An electronics rack in a trimaran's wing is bonded to frames at both ends and needs two upright supports in between. Each support bridges a step: inboard is a sole that ends 850 mm from the centreline; outboard is a tunnel's roof, 163 mm higher, flat from about 1,010 mm outward, with the hull sloping down between them. The rack's underside is 528 mm above the sole and spans 660 to 1,080 mm from the centreline. It carries 25 kg of equipment, taken as 740 N in a seaway. With a rack on each side, 48 supports are needed a year, in salty air.

Standing only on the sole, the support would leave the rack's outer 230 mm overhanging. I give it two feet: one 190 mm long on the sole, and one on the tunnel's roof that runs out to 1,300 mm. The lower edge steps up 163 mm between them and stays clear of the sloping hull. A 40 mm radius fills the inside corner of the step, where a sharp one would start a crack.

The outer edge slopes from the rack's edge down to the wide foot, so the load spreads over about 290 mm of roof.

The web is 10 mm phenolic laminate, routed to shape and bonded at feet and top. A laser would char the edges and weaken the bond. A 220 mm hole sits in the middle. Beside it, 320 mm of width remains, and 740 N over 3,200 mm² is only 0.2 MPa. The thickness is there for the bonded edges, not for strength. The same piece, turned over, serves the other side.

CAD program (FreeCAD, mm):

```python
"""Rack web. It stands on the sole and on the tunnel roof.
It is drawn lying flat: x runs outboard from the centreline, y is up with the sole's top at 1160, and z is the thickness."""

import math

import FreeCAD as App
import Part
from FreeCAD import Vector

SIDE_WALL = 10
PANEL, SOLE = 10, 12  # bulkheads, stringers and frames; soles and racks that take M6 threads
ROOF_Z = 1313
SOLE_Z = 1160
SOLE_HALF = 850  # water and vapour fall past the sole's edges into the tank bay
RACK_XS = (660, 1080)
RACK_Z = 1700

RACK_X = sum(RACK_XS) / 2

(inboard, outboard), step, roof = RACK_XS, SOLE_HALF, ROOF_Z + SIDE_WALL

# The rounded inner corner between the sole's edge and the tunnel roof
radius = 40
diagonal = radius * math.sqrt(0.5)
arc_start = Vector(step, roof - radius, 0)
arc_middle = Vector(step + radius - diagonal, roof - radius + diagonal, 0)
arc_end = Vector(step + radius, roof, 0)
corner = Part.Arc(arc_start, arc_middle, arc_end).toShape()

sides = Part.makePolygon([
    arc_end,
    Vector(outboard + 220, roof, 0),
    Vector(outboard + 220, roof + 30, 0),
    Vector(outboard, RACK_Z - SOLE, 0),
    Vector(inboard, RACK_Z - SOLE, 0),
    Vector(inboard, SOLE_Z, 0),
    Vector(step, SOLE_Z, 0),
    arc_start,
])
outline = Part.Wire([corner] + sides.Edges)
web = Part.Face(outline).extrude(Vector(0, 0, PANEL))

hole = Part.makeCylinder(220 / 2, PANEL, Vector(RACK_X, (roof + RACK_Z - SOLE) / 2, 0))
web = web.cut(hole)

result = web
Part.show(result)
```
